A robot-held laser torch has a round handle, 28 mm in diameter. It lies in a half-round saddle on a bracket, and this part is the other half that holds it there.

Zero is on the handle's axis, at the saddle's mid-length. The saddle is 46 mm wide and 50 long, and its flat faces stop 0.5 mm short of the axis. It has four M4 threads, 12 deep, 18 mm to each side and 16 mm up and down. A dowel in the saddle already fixes the handle's place and angle. A flat plate that takes the torch lead's pull, up to 100 N, lies on the outside of your part. It has two M4 clearance holes 18 mm to each side at mid-length, and room for the clamping screws' heads. The torch weighs about 3 kg. It is taken off for repair, so the clamp must come off from one side. We build 100 a year.

The clamp has to squeeze a tube evenly and give the lead's plate a flat seat. A milled block of 6061 does both, with the saddle's own footprint of 46 x 50 mm.

Its flat faces also stop 0.5 mm short of the axis, which leaves a 1 mm gap between the halves. Without it they could meet before the handle is tight. The outer face is 20 mm from the axis, so 6 mm of metal remains over the bore.

Four plain 4.5 mm holes take the clamping screws from outside. Between each pair is an M4 thread, 12 mm deep, for the lead's plate. The plate can come off while the torch stays clamped. At 18 mm from the axis, the screw holes leave about 1.8 mm to the bore at the split, which is the thinnest spot.

The two long outer edges are chamfered 1 mm, and the piece is anodised.

CAD program (CadQuery, mm):

```python
"""Handle clamp."""

import math
import cadquery as cq

PITCH = {2.5: 0.45, 3: 0.5, 4: 0.7, 5: 0.8, 6: 1, 8: 1.25, 10: 1.5, 12: 1, 20: 1.5, 22: 1, 25: 1.5, 28: 1, 32: 1.5, 50: 2}  # coarse, and fine from M12
TAP_DRILL = {2.5: 2.05, 3: 2.5, 4: 3.3, 5: 4.2, 6: 5, 8: 6.8, 10: 8.5, 12: 11, 22: 21}
CLEAR = {2.5: 2.9, 3: 3.4, 4: 4.5, 5: 5.5, 6: 6.6, 8: 9, 10: 11}
DRILL_POINT = 118
BRACKET_W = 46
HANDLE_D = 28
CLAMP_L, CLAMP_H, CLAMP_GAP, CLAMP_SCREW = 50, 20, 0.5, (18, 16)


def tapped(d, tap):
    """A blind tapped hole with a drill point, from the clamp's outer face along -x."""
    r = TAP_DRILL[d] / 2
    depth = tap + 3 * PITCH[d]
    point = r / math.tan(math.radians(DRILL_POINT / 2))
    rows = [(0, 0), (d / 2, 0), (d / 2, tap), (r, tap), (r, depth), (0, depth + point)]
    return (
        cq.Workplane("XY")
        .polyline([(CLAMP_H - x, y) for y, x in rows])
        .close()
        .revolve(360, (0, 0), (1, 0))
    )


half = (
    cq.Workplane("XY", origin=(CLAMP_GAP, 0, 0))
    .box(CLAMP_H - CLAMP_GAP, BRACKET_W, CLAMP_L, centered=(False, True, True))
    .edges("|Z and >X")
    .chamfer(1)
    .cut(cq.Workplane("XY").circle(HANDLE_D / 2).extrude(CLAMP_L / 2, both=True))
)

half = (
    half.copyWorkplane(cq.Workplane("YZ", origin=(CLAMP_H, 0, 0)))
    .rarray(2 * CLAMP_SCREW[0], 2 * CLAMP_SCREW[1], 2, 2)
    .hole(CLEAR[4])
)

stay_screw = tapped(4, 12)
for side in (-1, 1):
    half = half.cut(stay_screw.translate((0, side * CLAMP_SCREW[0], 0)))

result = half
```
